Cover for the running gear on each side of a tracked pool robot. It keeps fingers and leaves out and takes the knocks from pool walls. One design has to fit left and right; 200,000 a year.

Datum: x along the line from front to rear axle, 329.5 mm long; y square to it; z = 0 a plane 191.5 mm from the robot's middle, outward positive.

- It lies inside the moving track, whose inner face has radii of 67.5 mm at the front and 31.8 mm at the rear.
- Wheel screws reach to z = -1.
- The body offers four sockets with 8.65 mm holes, faces at z = -16.5, at (94, ±31) and (224, ±18).
- The body's wall leans a little: it lies at z = -41.9 to -44.4 at the front slot and -42.1 to -44.6 at the rear one. The two slots are 16.8 mm wide in y, at x 77.5 to 81 and 237 to 240.5.
- It may stand out 12 mm.
- Owners take it off to change a track. Sun and chlorinated water.

Its outline is two arcs and their tangents, with radii of 64 and 30.4 mm. That leaves 3.5 mm to the track in front and 1.4 mm behind, so little can get in. Sockets and slots lie symmetric about the axle line, so a panel symmetric about it fits both sides from one mould.

I separate locating from holding. Four hollow posts with 8.3 mm spigots enter the sockets, and their shoulders take the knocks from pool walls. Two legs go through the slots and catch behind the wall, facing opposite ways. Each is about 50 mm long and bends some 0.8 mm to pass, a strain under 0.2%, so ASA takes it many times. A knock over an axle falls outside the posts, by 94 mm in front and 105 mm behind, and so pulls on the catch at the far end, 146 mm from them, with up to 0.7 of its force. Even for a knock of 100 N that is only some 20 MPa in the leg's neck, 1.6 by 15 mm, about half of what ASA bears.

The shell is 2.5 mm thick and 9.6 mm deep, with a bevel up to a flat field and three ribs behind it.

The catches are square, so a plain pull doesn't free the panel: they must be pressed from inside. Whether an owner manages that is to be tested.

The model, in CadQuery:

```python
"""Side panel. x runs from the front axis to the rear one; both sides take the same panel."""

import math
import cadquery as cq

WALL = 2.5
DRAFT = 0.7
TRACK_PITCH = 10.2
FRONT_TEETH = 42
REAR_TEETH = 20
BELT = 2.5
LUG_HEIGHT = 3.5
FRONT_R, REAR_R = (n * TRACK_PITCH / math.tau for n in (FRONT_TEETH, REAR_TEETH))
FRONT_Z, REAR_Z = (r + BELT / 2 + LUG_HEIGHT for r in (FRONT_R, REAR_R))
WHEELBASE = 327.6
PANEL_Y, PANEL_DEPTH, PANEL_FRONT_R, PANEL_REAR_R, PANEL_RIM = 191.5, 9.6, 64, 30.4, 7.5
PANEL_LENGTH = math.hypot(WHEELBASE, FRONT_Z - REAR_Z)
PANEL_POSTS = [(x, side * y) for x, y in ((94, 31), (224, 18)) for side in (1, -1)]
PANEL_CLIPS = ((78, -1), (240, 1))  # place along the panel, and the way that the catch faces
SOCKET_END = 175


def polar(r, degrees, x=0, y=0):
    return (x + r * math.cos(math.radians(degrees)), y + r * math.sin(math.radians(degrees)))


def teardrop(front, rear, z, length=PANEL_LENGTH):
    """Two circles on x, and their tangents."""
    a = math.degrees(math.acos((front - rear) / length))
    return (
        cq.Workplane("XY", origin=(0, 0, z))
        .moveTo(*polar(front, a))
        .threePointArc((-front, 0), polar(front, -a))
        .lineTo(*polar(rear, -a, length))
        .threePointArc((length + rear, 0), polar(rear, a, length))
        .close()
    )


CLIP_THICK = 3.2
CLIP_WIDTH = 16
CLIP_NOTCH = (146.6 - PANEL_Y, 150.4 - PANEL_Y)  # takes the wall of the robot's body


def panel_body(inset):
    """The panel's outside, or with an inset the room inside it: a flat rim, and a bevel up to the field."""
    lip, top, rim = 6 - inset, PANEL_DEPTH - inset, PANEL_RIM + inset / 3
    base = (
        teardrop(PANEL_FRONT_R - inset, PANEL_REAR_R - inset, 0)
        .extrude(lip, taper=2)
        .faces(">Z").edges().fillet(0.3 if inset else 1.2)
    )
    field = teardrop(PANEL_FRONT_R - rim, PANEL_REAR_R - rim, lip).extrude(top - lip, taper=56)
    return base.union(field).faces(">Z").edges().fillet(8 - inset)


def panel_notch(x, way):
    face = x + way * CLIP_THICK / 2
    z0, z1 = CLIP_NOTCH
    return cq.Workplane("XY").box(3.3, 2 * CLIP_WIDTH, z1 - z0).translate((face + way * 0.35, 0, (z0 + z1) / 2))


back, shoulder = PANEL_DEPTH - WALL, SOCKET_END - PANEL_Y
panel = panel_body(0).cut(panel_body(WALL))

for s in (1, 0, -1):
    rib = (
        cq.Workplane("XY", origin=(0, 0, back + 1))
        .polyline([(70, s * 33 - 0.7), (280, s * 12.5 - 0.7), (280, s * 12.5 + 0.7), (70, s * 33 + 0.7)])
        .close()
        .extrude(2.5 - (back + 1), taper=DRAFT)
    )
    panel = panel.union(rib)

post = (
    cq.Workplane("XZ")
    .polyline([(0, back + 1), (5.2, back + 1), (4.9, shoulder), (4.2, shoulder), (4.1, shoulder - 9.4), (3.6, shoulder - 10), (0, shoulder - 10)])
    .close()
    .revolve(360, (0, 0, 0), (0, 1, 0))
)
bore = cq.Workplane("XY", origin=(0, 0, shoulder - 10)).circle(5.4 / 2).extrude(back - (shoulder - 10), taper=0.55)
for x, y in PANEL_POSTS:
    panel = panel.union(post.translate((x, y, 0))).cut(bore.translate((x, y, 0)))

for x, way in PANEL_CLIPS:
    tip = CLIP_NOTCH[0] - 6
    clip = (
        cq.Workplane("XY", origin=(x, 0, back + 1))
        .rect(CLIP_THICK + 0.4, CLIP_WIDTH)
        .extrude(tip - (back + 1), taper=0.55)
    )
    lead_in = (
        cq.Workplane("XZ")
        .polyline([(x + way * 0.1, tip), (x + way * 3, tip), (x + way * 3, tip + 9)])
        .close()
        .extrude(CLIP_WIDTH, both=True)
    )
    panel = panel.union(clip).cut(panel_notch(x, way)).cut(lead_in)

result = panel
```
